Under a small vehicle, an electric ram and a brake cylinder face each other on a common bracket. This tray carries the bracket and shields both units from road splash.

Datum: the vehicle's centreline and the brake units' cross axis; y runs rearward, in mm.
- It rests on two 30 mm square tubes running lengthwise at x = ±80, with screw points for 4.8 mm screws at y = -33 and 95.
- Bracket foot: M5 screws at x = ±18, y = ±22, put in from above.
- The units reach x = 175 on one side and 150 on the other, and y = ±40.
- Steering gear ahead at y = -47; only the end of its 30 mm hub, on the centreline and 17 mm above the tubes, reaches y = -44.3. A bulkhead behind at y = 112.
- Load: about 3 kg at 3 g. The brake force stays within the bracket.
- It must come out for service. 100 a year.

Strength hardly matters: 90 N in the middle of the 160 mm between the tubes bends a 3 mm sheet to about 16 MPa. The sheet's thickness serves stiffness instead: 3 mm sags 0.1 mm under that load, where 1.5 mm, enough for the threads, would sag about 0.9 mm. The sheet holds four M5 clinch nuts, in 6.4 mm holes, so the bracket can be screwed down from above with nobody holding a nut beneath.

The tray is 400 mm wide, so it reaches 25 mm past the longer unit, and 152 mm long, from y = -45 to 107. It just fits between steering gear and bulkhead, with the hub's end 14 mm above its floor. Both ends are folded up 30 mm, which stiffens the free edges and keeps splash from running in sideways. The folds run parallel to the tubes, so they don't stiffen the overhang beyond them; that carries only its own weight, which bends it to less than 5 MPa at 3 g.

Four 5.5 mm holes take the screws into the tubes, so the tray comes away together with the brake units.

It is mild steel, laser cut, with two bends and a powder coat: no tooling for a hundred pieces.

The part in CadQuery (millimetres):

```python
"""Mid tray. Its underside is z = 0; the brake units' cross axis lies at y = -135."""

import cadquery as cq

BOTH = (1, -1)  # left, right
CLEAR = {3: 3.4, 4: 4.5, 5: 5.5, 6: 6.6, 8: 9, 10: 11, 12: 13}  # clearance holes by thread
TRAY_T = 3
KEEL_X = 80
TRAY_W = 400
TRAY_H = 30
MID_TRAY = (-180, -28)
CLINCH = {4: 5.4, 5: 6.4, 6: 8.7, 8: 10.5}  # holes for clinch nuts, by thread
BRAKE_Y = -135


def grid(dx, dy, x=0, y=0):
    """The corners of a rectangle of holes."""
    return [(x + i * dx / 2, y + j * dy / 2) for i in BOTH for j in BOTH]


def trough(width, z, r):
    """A block over the tray's length, from z up to the rim, its lower long edges rounded."""
    return (
        cq.Workplane("XY", origin=(0, sum(MID_TRAY) / 2, z))
        .box(width, MID_TRAY[1] - MID_TRAY[0], TRAY_H - z, centered=(True, True, False))
        .edges("|Y and <Z")
        .fillet(r)
    )


TRAY_SCREWS = (MID_TRAY[0] + 12, MID_TRAY[1] - 12)
BRAKE_FEET = grid(36, 44, y=BRAKE_Y)

# the inner bend radius equals the sheet thickness
pan = trough(TRAY_W, 0, 2 * TRAY_T).cut(trough(TRAY_W - 2 * TRAY_T, TRAY_T, TRAY_T))

floor = cq.Workplane("XY", origin=(0, 0, TRAY_T))
result = (
    pan.copyWorkplane(floor)
    .pushPoints([(s * KEEL_X, y) for s in BOTH for y in TRAY_SCREWS])
    .hole(CLEAR[5])
    .copyWorkplane(floor)
    .pushPoints(BRAKE_FEET)
    .hole(CLINCH[5])
)
```
